- Job: front bearing of a small gearmotor's output shaft, and the pilot that centres the motor in its bracket.
- Datum: inner face of the front plate; heights count outward.
- Front plate: 2 mm thick, hole 4.2 mm, with a recess 5.2 mm across and 0.3 deep in the inner face. At the recess's floor the hole has a 0.15 mm chamfer, which leads the press fit in.
- Bracket: 4.2 H8 hole from height 2, entered by up to 1.5 mm.
- Shaft: hardened and ground, 2.98 mm, 600 rpm both ways. It wants about 0.02 mm of play.
- The output wheel's hub, 4 mm across, turns 0.075 mm behind the datum and bears here when the shaft is pulled.
- Load: 10 N radial in running; up to 100 N at the outer mouth when the shaft's tip is knocked.
- Light grease, indoors. 200,000 a year.

The bush has to hold a steel shaft, take a pull and fit two holes of the same nominal size. I turn it from free-cutting brass, which runs well against hardened steel under grease. It uses the full 3.5 mm of height, so 10 N over 3 × 3.5 mm is only 1 MPa.

The body is 4.23 mm where it presses into the plate. That diameter stops 0.1 mm short of the plate's outer face, and from there the bush is 4.18 mm, so that it slips into the bracket. A 5 mm flange, 0.3 thick, lies flush in the recess. It stops the bush from being pulled out and gives the wheel's hub a brass face to rub on.

Pressing closes the bore a little, so the 3.0 mm is sized again afterwards. The outer end has a 0.15 mm chamfer to find the bracket's hole.

The part in FreeCAD (millimetres):

```python
"""Output bush. Its bore is sized again once it is pressed in."""

import FreeCAD as App
import Part
from FreeCAD import Vector

GEAR_PLAY = 0.02
TIGHT = 0.03
EDGE = 0.1  # the bore's chamfers; also how far the press diameter stops short of the plate's outer face
LEAD_IN = 0.15
FRONT_T = 2
SHAFT_D = 3
BUSH_D, BUSH_OUT = 4.2, 1.5
BUSH_PILOT_D = BUSH_D - GEAR_PLAY  # what stands proud enters a bracket's 4.2 H8 hole
BUSH_FLANGE_D = 5
BUSH_FLANGE_T = 0.3


def rims(part, d, z=None):
    """The round edges of that diameter, at height z if given."""
    return [e for e in part.Edges if isinstance(e.Curve, Part.Circle)
            and abs(2 * e.Curve.Radius - d) < 1e-3 and (z is None or abs(e.Curve.Center.z - z) < 1e-3)]


bush = Part.makeCylinder(BUSH_FLANGE_D / 2, BUSH_FLANGE_T)
bush = bush.fuse(Part.makeCylinder((BUSH_D + TIGHT) / 2, FRONT_T - EDGE)).removeSplitter()
bush = bush.fuse(Part.makeCylinder(BUSH_PILOT_D / 2, FRONT_T + BUSH_OUT)).removeSplitter()
bush = bush.cut(Part.makeCylinder(SHAFT_D / 2, FRONT_T + BUSH_OUT + 2, Vector(0, 0, -1)))
bush = bush.makeChamfer(LEAD_IN, rims(bush, BUSH_PILOT_D, FRONT_T + BUSH_OUT))
bush = bush.makeChamfer(EDGE, rims(bush, SHAFT_D))

result = bush
Part.show(result)
```
